The elbow motor of a welding robot sticks out of its housing and needs a cover against spatter and knocks. Measure from the housing's milled face and the motor's axis. The motor ends 103 mm above the face and stays within a radius of 46 mm; its two leads bend beside it out to 52 mm. The opening in the face is 112 mm across, and the flat face reaches a radius of 76 mm. Four M4 threads, 10 mm deep, lie on a 135 mm circle at 45° to the forearm. The joint is sealed with liquid gasket. The cap moves with the arm and carries nothing, but it comes off for service. We build 400 robots a year.

A deep cup with a flange suits sand casting in A356: one pattern, and metal thick enough to shrug off spatter and knocks. A drawn steel cup would need press tools that 400 a year hardly repay.

It is cast mouth down, and its sides lean about 1.1° to leave the sand. The inside radius falls from 58 mm at the mouth to 55.8 mm at the roof, still outside the leads' 52 mm. The roof's underside is 114 mm above the face, 11 mm beyond the motor. Side walls are about 5 mm and the roof 4 mm.

The flange is 146 mm across and 6 mm thick once faced, within the housing's flat. Four 4.5 mm holes lie midway between the eight outer ribs, so a driver reaches every screw. Only the foot and those holes are machined.

CAD program (build123d, mm):

```python
"""Motor cap. Z is the motor's axis and points away from the housing, whose milled face lies at z = 16."""

import functools
import math
from collections import namedtuple
from build123d import *

STOCK = 3  # height of the facing cut; the foot is cast with 2 mm to take off
SLOT_PLAY = 1  # a dowel's slot is so much longer than wide
THREAD_PITCH = {3: 0.5, 4: 0.7, 5: 0.8, 6: 1, 8: 1.25, 10: 1.5, 14: 1.5, 16: 2, 25: 1.5}
TAP_DRILL = {3: 2.5, 4: 3.3, 5: 4.2, 6: 5, 8: 6.8, 10: 8.5, 14: 12.5, 25: 23.5}
CLEAR = {3: 3.4, 4: 4.5, 5: 5.5, 6: 6.6, 8: 9, 10: 11}
WAYS = {"+X": (1, 0, 0), "-X": (-1, 0, 0), "+Y": (0, 1, 0), "-Y": (0, -1, 0), "+Z": (0, 0, 1), "-Z": (0, 0, -1)}
CENTRE = [(0, 0)]
Flat = namedtuple("Flat", "name up level spots length width corner height", defaults=(10, 8))
Seat = namedtuple("Seat", "name up level spots d depth lead height fit", defaults=(0, 0, False))
Drilled = namedtuple("Drilled", "name up level spots d depth")
Reamed = namedtuple("Reamed", "name up level spots d depth")
Slotted = namedtuple("Slotted", "name up level spots d depth")  # for a dowel that only clocks: it fits across, and is free along the face's first axis
Tapped = namedtuple("Tapped", "name up level spots d depth")
Sunk = namedtuple("Sunk", "name up level spots d depth head")
Undercut = namedtuple("Undercut", "name up level spots d depth")  # a back face, cut through the bore in front of it
Port = namedtuple("Port", "name places depth")  # a grease way behind a taper plug, DIN 906 M8 x 1
PORT_THREAD = 8
PORT_PITCH = 1
PORT_TAPPED = 13
PORT_WAY = 5
PORT_WAY_LENGTH = 45


def point(up, level, spot=(0, 0)):
    u, v = spot[:2]
    return {"X": (level, u, v), "Y": (u, level, v), "Z": (u, v, level)}[up[1]]


def on(up, level, spot=(0, 0)):
    """The place at a spot on a face, with z along the way the face looks. A spot's third number turns it."""
    return Location(Plane(point(up, level, spot), x_dir=point(up, 0, polar(1, spot[2] if len(spot) > 2 else 0)), z_dir=WAYS[up]))


def polar(r, angle, centre=(0, 0)):
    return centre[0] + r * math.cos(math.radians(angle)), centre[1] + r * math.sin(math.radians(angle))


def ring(circle, count, start=0, centre=(0, 0)):
    return [polar(circle / 2, start + 360 * k / count, centre) for k in range(count)]


def turned(profile, place=Location()):
    """A profile of (radius, height) or (radius, height, corner radius), revolved about the z of a place."""
    with BuildPart() as part:
        with BuildSketch(Plane.XZ):
            add(figure(profile))
        revolve(axis=Axis.Z)
    return place * part.part


def figure(corners):
    """A flat outline through (u, v) or (u, v, corner radius)."""
    with BuildSketch() as sketch:
        with BuildLine():
            Polyline([c[:2] for c in corners], close=True)
        make_face()
        for c in corners:
            if len(c) > 2:
                fillet(sketch.vertices().sort_by_distance((c[0], c[1], 0))[0], c[2])
    face = sketch.sketch.face()
    return face if face.normal_at().Z > 0 else -face


def oblong(length, width, corner, centre=(0, 0)):
    return [(centre[0] + a * length / 2, centre[1] + b * width / 2, corner) for a, b in ((-1, -1), (1, -1), (1, 1), (-1, 1))]


def prism(corners, up, level, height, draft=0):
    """An outline on a face, extruded the way the face looks."""
    side = {"X": Plane.YZ, "Y": Plane.XZ, "Z": Plane.XY}[up[1]]
    face = Pos(point(up, level)) * (side * figure(corners))
    with BuildPart() as part:
        extrude(face if face.normal_at().dot(Vector(WAYS[up])) > 0 else -face, amount=height, taper=draft)
    return part.part


def port_step(port):
    """How deep the tapping drill goes; the narrow way starts there."""
    return max(PORT_TAPPED + 2 * PORT_PITCH, port.depth - PORT_WAY_LENGTH)


def cutter(cut):
    """What one machined feature takes away at each of its spots."""
    if isinstance(cut, Port):
        r, core, way, step = PORT_THREAD / 2, (PORT_THREAD - PORT_PITCH) / 2, PORT_WAY / 2, port_step(cut)
        profile = [(0, 2), (r, 2), (r, -PORT_TAPPED), (core, -PORT_TAPPED), (core, -step), *[(way, -step - 0.36 * (core - way)), (way, -cut.depth)] * (cut.depth > step), (0, -cut.depth - 0.36 * way)]
        return [turned(profile, place) for place in cut.places]
    r = 0 if isinstance(cut, Flat) else cut.d / 2
    if isinstance(cut, Flat):
        tool = prism(oblong(cut.length, cut.width, cut.corner), "+Z", 0, cut.height)
    elif isinstance(cut, Seat):
        mouth = [(r, -cut.lead), (r + cut.lead, 0), (r + cut.lead, 0.01), (0, 0.01)] if cut.lead else [(r, cut.height), (0, cut.height)]
        tool = turned([(0, -cut.depth), (r, -cut.depth), *mouth])
    elif isinstance(cut, Slotted):
        with BuildPart() as slot:
            with BuildSketch():
                SlotOverall(cut.d + SLOT_PLAY, cut.d)
            extrude(amount=-cut.depth)
        tool = slot.part
    elif isinstance(cut, Tapped):
        core, floor = TAP_DRILL[cut.d] / 2, cut.depth + 2 * THREAD_PITCH[cut.d]
        tool = turned([(0, 0), (r, 0), (r, -cut.depth), (core, -cut.depth), (core, -floor), (0, -floor - 0.36 * core)])
    elif isinstance(cut, Undercut):
        tool = turned([(0, 0), (r, 0), (r, -cut.depth), (0, -cut.depth)])
    elif isinstance(cut, Sunk):
        tool = turned([(0, 0), (cut.head / 2, 0), (r, r - cut.head / 2), (r, -cut.depth), (0, -cut.depth)])
    elif isinstance(cut, Reamed):
        core, cone = (r - 0.1, 0.36) if cut.d < 13 else (r - 0.25, 0.6)
        tool = turned([(0, 0), (r, 0), (r, -cut.depth), (core, -cut.depth), (core, -cut.depth - 1), (0, -cut.depth - 1 - cone * r)])
    else:
        tool = turned([(0, 0), (r, 0), (r, -cut.depth), (0, -cut.depth - 0.36 * r)])
    return [on(cut.up, cut.level, spot) * tool for spot in cut.spots]


def machine(cuts):
    """Takes machined features out of the part that is being built."""
    for cut in cuts:
        add(cutter(cut), mode=Mode.SUBTRACT, clean=False)


ELBOW_HUB_FAR = 16
CAP_D, CAP_END, CAP_WALL, CAP_FLANGE_D, CAP_FLANGE = 124, 134, 4, 146, 6
CAP_SPOTS, CAP_PARTING = ring(135, 4, 45), ELBOW_HUB_FAR - 2


@functools.cache
def motor_cap_body():
    r, brim = CAP_D / 2, ELBOW_HUB_FAR + CAP_FLANGE
    with BuildPart() as body:
        add(turned([(0, CAP_PARTING), (CAP_FLANGE_D / 2, CAP_PARTING), (CAP_FLANGE_D / 2 - 0.2, brim, 1.5), (r + 1, brim), (r - 1.2, CAP_END, 6), (0, CAP_END)]))
        with PolarLocations(0, 8, 22.5):  # ribs
            add(Solid.make_loft([Wire.make_polygon([(r - 2.5, -w, z), (r + out, -w, z), (r + out, w, z), (r - 2.5, w, z)]) for z, out, w in ((brim - 1, 2.6, 3.4), (CAP_END - 8, 0.3, 1.2))], ruled=True))
    return body.part


def motor_cap_core():
    r = CAP_D / 2 - CAP_WALL
    return turned([(0, CAP_PARTING - 1), (r, CAP_PARTING - 1), (r - 2.2, CAP_END - CAP_WALL, 3), (0, CAP_END - CAP_WALL)])


MOTOR_CAP_CUTS = [Seat("foot", "-Z", ELBOW_HUB_FAR, CENTRE, CAP_FLANGE_D + 6, 0, height=STOCK), Drilled("screw holes", "-Z", ELBOW_HUB_FAR, CAP_SPOTS, CLEAR[4], CAP_FLANGE + 1)]
body = motor_cap_body() - motor_cap_core()
cuts = MOTOR_CAP_CUTS

with BuildPart() as part:
    add(body)
    machine(cuts)

result = part.part
```
